A camera head on a hollow neck plugs onto the side of a robot's tool flange. This part is the link between them: it is fixed to the flange first, and the neck slides over it. Datum: centre of the flange's seat, X outward, Y across, Z toward the tool; mm.

- Flange seat: a flat 22 wide in a slot 11.1 high. M3 threads at y −7 and 8.5, right through, 9 deep. Cable hole of 6 at z −1.
- Neck: 46 × 18 outside, needing walls of at least 3. Its M2.5 screws enter up to 6.5: one from each side at x 15.5, two from the −Z side at x 7.5, y ±14.5.
- A cable coupler of 4 dia must pass, clear of bare metal.
- Neither joint may go together the wrong way round.
- A hand pushes the head with 150 N along −Z at x 64.5.

Make 400 a year.

The push gives 150 × 0.0645 = 9.7 N m at the seat. It tips the block about the seat's −Z edge. One M3 screw lies 5.5 mm from that edge, at mid-height of an 11 mm block, and the other 6.5 mm, so they are pulled with about 730 and 870 N. Tightened to 1.7 N m each holds some 2.8 kN, and the seat stays pressed.

So the part is a solid block, 21 × 38 × 11 mm, milled from 6061 flat bar. It fits the slot with 0.1 mm of play and leaves the neck walls of about 3.5 mm or more. The 38 mm width is for the side threads: they are drilled 8 mm deep and end 0.8 mm short of the nearer M3 hole.

The M3 holes lie unequally about the middle, but that alone does not key the block on the flange: the slot is open at both sides, so with both holes at mid-height a block turned upside down would meet both threads once it is slid 1.5 mm along Y. Put on end for end it would meet them too, for the holes run straight through, while the cable hole would lie 2 mm off and the neck would no longer go on. So the M3 hole at y −7 lies 1 mm toward +Z, and the other at mid-height. Whichever wrong way the block is turned, at least one hole misses its thread by 1 mm or more, and the holes give only 0.2 mm. The flange's designer is asked to move the thread at y −7 by the same 1 mm toward +Z; on a flange with both threads at mid-height this block does not take both screws. Three long corners are rounded to 3.2 mm and the fourth to 5.5, which keys the neck. A 6 mm hole takes the cable, with room for a thin plastic bush.

CAD program (FreeCAD, mm):

```python
"""Tongue. The origin is the brief's datum, but X, Y and Z here are the brief's Y, Z and X: Z points outward.
SIDE_SCREW_X and BACK_SCREW_X count from the flange's axis, as TONGUE_SEAT does; CAMERA_WAY_Z and NECK_Z count from the flange's tool face. The back is the side away from the tool."""

import math

import FreeCAD as App
import Part
from FreeCAD import Vector

PITCH = {2: 0.4, 2.5: 0.45, 3: 0.5, 4: 0.7}
CLEAR = {2: 2.4, 2.5: 2.9, 3: 3.4}
TONGUE, TONGUE_SEAT, TONGUE_SCREWS, SIDE_SCREW_X, CAMERA_WAY, CAMERA_WAY_Z = (21, 38, 11), 29.5, (-7, 8.5), 45, 6, -16
BACK_SCREW_X, BACK_SCREW_Y, TONGUE_GRIP = 37, 14.5, 6.5  # two screws draw the tongue against the neck's back
SOCKET_CORNER = 3.2
SOCKET_KEY = 5.5
NECK_Z = -15
DOWN = Vector(0, 0, -1)


def bore(d, depth, point, direction=DOWN):
    return Part.makeCylinder(d / 2, depth, point, direction)


def tap_depths(d, grip):
    """Depth of the thread and of its drilling, for a screw that goes in by grip."""
    return round(grip + 1.6 * PITCH[d], 1), round(grip + 3.4 * PITCH[d], 1)


def tapped(d, grip, point, direction):
    thread, drilled = tap_depths(d, grip)
    return [bore(d, thread, point, direction),
            bore(d - PITCH[d], drilled, point, direction)]


TONGUE_HOLES = list(zip(TONGUE_SCREWS, (1, 0)))  # the first lies 1 off mid-height, as its thread in the flange must, so that the tongue goes on one way only


def tongue_outline(play=0.0, less=0.0):
    """The block's section. With play and less it would give the neck's socket; here both are 0."""
    x = (TONGUE[1] + play) / 2 - less
    y = (TONGUE[2] + play) / 2 - less
    corner, key = SOCKET_CORNER - less, SOCKET_KEY - less
    arcs = []
    for sx, sy, r, start in ((1, -1, corner, -90), (1, 1, key, 0), (-1, 1, corner, 90), (-1, -1, corner, 180)):
        centre = Vector(sx * (x - r), play / 2 + sy * (y - r), 0)
        arcs.append([centre + Vector(r * math.cos(math.radians(a)), r * math.sin(math.radians(a)), 0)
                     for a in (start, start + 45, start + 90)])
    edges = []
    for i, arc in enumerate(arcs):
        edges.append(Part.Arc(*arc).toShape())
        edges.append(Part.LineSegment(arc[2], arcs[(i + 1) % 4][0]).toShape())
    return Part.Face(Part.Wire(edges))


def tongue_taps():
    """Where the neck's screws go into the tongue: one at each side, two at the back."""
    return [*((Vector(side * TONGUE[1] / 2, 0, SIDE_SCREW_X - TONGUE_SEAT), Vector(-side, 0, 0)) for side in (-1, 1)),
            *((Vector(side * BACK_SCREW_Y, -TONGUE[2] / 2, BACK_SCREW_X - TONGUE_SEAT), Vector(0, 1, 0)) for side in (-1, 1))]


length = TONGUE[0]
tongue = tongue_outline().extrude(Vector(0, 0, length))
holes = [bore(CLEAR[3], length, Vector(x, y, length)) for x, y in TONGUE_HOLES]
holes.append(bore(CAMERA_WAY, length, Vector(0, CAMERA_WAY_Z - NECK_Z, length)))
for point, direction in tongue_taps():
    holes += tapped(2.5, TONGUE_GRIP, point, direction)

result = tongue.cut(holes)
Part.show(result)
```
